- Vent plug body of a flooded battery cell: unscrewed by hand for topping up, it leads gas from the cell into a porous dome.
- Datum: rim of the filler neck, z = 0, where the plug stops.
- Neck: internal thread M27 x 3 from z = -1.6 to -16, under a recess of 33 mm diameter.
- Gasket: 30.5 x 23.5 x 2 mm, lies in that recess and must not get lost when the plug is off.
- Inside: two stacked baffles, 31.6 mm in diameter and 10.6 mm high together, notched on opposite sides for 2 mm keys centred on a 16 mm radius. Acid must drain back from them.
- On top: a ceramic dome, 37 mm in diameter (±1%), wall 5 mm, 45 mm high, which also keeps the baffles in.
- 150 N sideways at the dome's top, 300 N down; acid mist.
- 20,000 a year.

Gas goes up and acid comes down the same way, so the body is one open tube that widens twice: stem, cup and socket. It is moulded in ABS, with two jaws for the outside thread.

The stem is 16 mm long with a bore of about 19 mm. Above its thread an undercut of 24 mm diameter holds the gasket, which has to stretch over the 27 mm thread and so stays on. The thread engages 4.5 turns. A push of 150 N at the dome's top, about 60 mm up, gives some 15 MPa at the thread's root even if the rim takes no share.

The cup is 32 mm in diameter and 11 mm deep, so the baffles keep 0.4 mm of play below the dome. Two half-round keys set their angle.

The socket is 37.6 mm in diameter and 11.5 mm deep, which leaves glue room round a dome that strays by 1%. Its outside is the grip, 43 mm in diameter with 12 ribs for wet gloves.

The model, in FreeCAD:

```python
"""Plug body. Threaded stem with an undercut that keeps the gasket, cup for the baffles, and a ribbed grip that is the dome's socket."""

import FreeCAD as App
import Part
from FreeCAD import Vector
from math import radians, tan

DRAFT = 1
EDGE = 0.5
FILLET = 0.8
LEAD_IN = 1.5
VENT_THREAD = 27
STEM_L = 16
UNDERCUT_D = 24
GASKET_T = 2
UNDERCUT_L = GASKET_T + EDGE
CUP_D, CUP_H, GRIP_D, GRIP_H = 37, 11, 43, 14
GRIP_RIBS, GRIP_RIB_D = 12, 2.4
DOME_D = 37
PLUG_WALL = 2.5
STEM_WALL = 4
DOME_GAP = 0.3  # for the glue, round a dome that strays 1% in firing
KEY_D = 2


def lean(height, angle=DRAFT):
    return height * tan(radians(angle))


def turned(*points):
    """The solid that an outline of (radius, z) sweeps about z; a third number rounds that corner."""
    outline = [Vector(0, p[0], p[1]) for p in points]
    section = Part.Face(Part.makePolygon(outline + outline[:1]))
    part = section.revolve(Vector(0, 0, 0), Vector(0, 0, 1), 360)
    for r, z, radius in (p for p in points if len(p) == 3):
        corner = Vector(0, r, z)
        edges = [e for e in part.Edges if all(v.Point.distanceToPoint(corner) < 1e-4 for v in e.Vertexes)]
        part = part.makeFillet(radius, edges)
    return part


stem, cup, grip, socket = VENT_THREAD / 2, CUP_D / 2, GRIP_D / 2, DOME_D / 2 + DOME_GAP
top, w = CUP_H + GRIP_H, PLUG_WALL
body = turned((stem - STEM_WALL, -STEM_L), (stem - LEAD_IN, -STEM_L), (stem, LEAD_IN - STEM_L), (stem, -UNDERCUT_L),
              (UNDERCUT_D / 2, -GASKET_T), (UNDERCUT_D / 2, 0), (cup - lean(CUP_H), 0, EDGE), (cup, CUP_H, FILLET),
              (grip - lean(GRIP_H), CUP_H), (grip, top), (socket + lean(GRIP_H), top), (socket, CUP_H + w),
              (cup - w + lean(CUP_H), CUP_H + w), (cup - w, w, FILLET), (stem - STEM_WALL + lean(STEM_L), w, FILLET))

# keys for the baffles
key = Part.makeCone(KEY_D / 2, KEY_D / 2 - lean(CUP_H), CUP_H, Vector(cup - w, 0, w))
keys = [key.rotated(Vector(0, 0, 0), Vector(0, 0, 1), angle) for angle in (90, 270)]

# starts at -x, so that the seam of each cone is buried in the grip
rib = Part.makeCone(GRIP_RIB_D / 2 - lean(GRIP_H), GRIP_RIB_D / 2, GRIP_H, Vector(-grip, 0, CUP_H))
ribs = [rib.rotated(Vector(0, 0, 0), Vector(0, 0, 1), i * 360 / GRIP_RIBS) for i in range(GRIP_RIBS)]

result = body.multiFuse(keys + ribs).removeSplitter()
Part.show(result)
```
